This piece ties a drone's arm into its centre frame; 240 are needed a year. Take the mouth where the arm leaves it as zero, x outward. Two frame plates lie 76 apart, above and below the arm's axis. Both have 6.6 holes at x -46 and -89, 28 to each side, and 6.1 dowel holes at x -56.5, y 28 and x -78, y -28. The arm is a 63.5 tube that reaches in to x -90, with two 5.5 holes straight across it at x -67, 12 above and below the axis. Two 9 mm leads and a 4 mm cable pass inboard through the tube, and a 5 mm thick rubber bung of 60 mm grips them at the inner end. Full thrust of 650 N acts up to 905 from the mouth. On some nodes a cable clip sits on the top plate, with an M5 screw at x -67, 28 to one side. Rain gets in and must get out; the lower plate has a 32 hole for it under the arm's axis, at x -67.

The bending at the mouth is 650 x 0.905 = 588 N m, and at the middle of the screws, 67 mm further in, 650 x 0.972 = 632 N m. Over 76 mm that puts 8.3 kN into each plate, which four M6 screws and two 6 mm dowels a side pass on. The dowels also set the arm's angle.

I mill it from 6061-T6 block, 74 wide. Only the inner 65 mm are a full block; a round snout of 69 carries the bore 35 mm further out. That lengthens the tube's seat from 55 to 90 for little weight. The bore is 63.9, for glue, and ends on a shoulder with a 59 bore behind it, which squeezes the bung by 1 mm.

Two M5 bolts cross the tube level, near the height where bending stress is least. They are clear in the near wall and tapped in the far one. A 52 x 42 opening above and below saves weight, and the lower one drains the tube. If they ended at x -90, just where the tube does, the tube would cover them and the bung would dam what has run in. So both run on to x -93. Water drops out past the tube's end onto the lower plate and runs to its hole, and 7 mm of the 59 bore are left for the bung, which is pushed in no further than that. The clip's thread is there on both sides, so one node fits every corner.

The part in FreeCAD (millimetres):

```python
"""Arm node."""

import FreeCAD as App
import Part
from FreeCAD import Vector

TUBE_SEAT = 63.9
CLEAR = {3: 3.4, 4: 4.5, 5: 5.5, 6: 6.6, 8: 9}
PITCH = {3: 0.5, 4: 0.7, 5: 0.8, 6: 1, 8: 1.25, 10: 1, 20: 1.5}
CORE = {3: 2.5, 4: 3.3, 5: 4.2, 6: 5, 8: 6.8, 10: 9}
FRAME_H = 76
NODE_L, NODE_SNOUT, NODE_W, NODE_TAP = 100, 35, 74, 13
NODE_SCREWS = [(x, y) for x in (-46, -89) for y in (-28, 28)]
NODE_DOWELS = [(-56.5, 28), (-78, -28)]
DOWEL_D = 6
DOWEL_IN = 9
SNOUT_D = 69
NODE_BOLT_X, CROSS_BOLT_Z, CROSS_BOLT_SEAT, SPOT_FACE_D = -67, (-12, 12), 33.5, 10.5
STUB_IN_NODE = 90
CLIP_REACH = 16
CLIP_Y = 12
CABLE_BORE = 59
X, Y, Z = Vector(1, 0, 0), Vector(0, 1, 0), Vector(0, 0, 1)


def level(spots, z):
    return [(x, y, z) for x, y in spots]


def window(u0, u1, v0, v1, radius, height):
    """A block with rounded upright edges, height each way from z = 0."""
    box = Part.makeBox(u1 - u0, v1 - v0, 2 * height, Vector(u0, v0, -height))
    return box.makeFillet(radius, [e for e in box.Edges if e.BoundBox.ZLength > height])


def drill(spots, way, d, depth):
    """Holes that open toward way at spots."""
    return [Part.makeCylinder(d / 2, depth, Vector(*p) - way * depth, way) for p in spots]


def tap(spots, way, size, depth):
    """Blind threads, with the core drilled three pitches deeper."""
    return drill(spots, way, size, depth) + drill(spots, way, CORE[size], depth + 3 * PITCH[size])


def cross_bolt_holes(x, width):
    """Two M5 bolts across a bonded tube: clear in the near wall, tapped in the far one."""
    near = [(x, -width / 2, z) for z in CROSS_BOLT_Z]
    far = [(x, width / 2, z) for z in CROSS_BOLT_Z]
    return (
        drill(near, -Y, SPOT_FACE_D, width / 2 - CROSS_BOLT_SEAT)
        + drill(near, -Y, CLEAR[5], width / 2)
        + drill(far, Y, 5, width / 2)
    )


def tube_seat(x, way, depth, length):
    """The bore for an arm tube, with its lead-in, and the cable way behind its shoulder."""
    spot = (x, 0, 0)
    return (
        drill([spot], way, TUBE_SEAT, depth)
        + drill([spot], way, CABLE_BORE, length)
        + [lead_in(spot, way, TUBE_SEAT)]
    )


def lead_in(spot, way, d, size=0.5):
    return Part.makeCone(d / 2, d / 2 + size, size, Vector(*spot) - way * size, way)


block = Part.makeBox(NODE_L - NODE_SNOUT, NODE_W, FRAME_H, Vector(-NODE_L, -NODE_W / 2, -FRAME_H / 2))
snout = Part.makeCylinder(SNOUT_D / 2, NODE_SNOUT, Vector(-NODE_SNOUT, 0, 0), X)
node = block.fuse(snout)

cuts = tube_seat(0, X, STUB_IN_NODE, NODE_L)
cuts.append(window(-STUB_IN_NODE - 3, -41, -21, 21, 7, FRAME_H))  # on past the tube's end, where its water drops out
for way in (Z, -Z):
    cuts += tap(level(NODE_SCREWS, way.z * FRAME_H / 2), way, 6, NODE_TAP)
    cuts += drill(level(NODE_DOWELS, way.z * FRAME_H / 2), way, DOWEL_D - 0.02, DOWEL_IN + 2)
    cuts += drill(level(NODE_DOWELS, way.z * FRAME_H / 2), way, DOWEL_D - 0.3, DOWEL_IN + 3)
cuts += tap([(NODE_BOLT_X, s * (CLIP_Y + CLIP_REACH), FRAME_H / 2) for s in (-1, 1)], Z, 5, 8)  # for a cable clip, right or left
cuts += cross_bolt_holes(NODE_BOLT_X, NODE_W)

for tool in cuts:
    node = node.cut(tool)

result = node.removeSplitter()
Part.show(result)
```
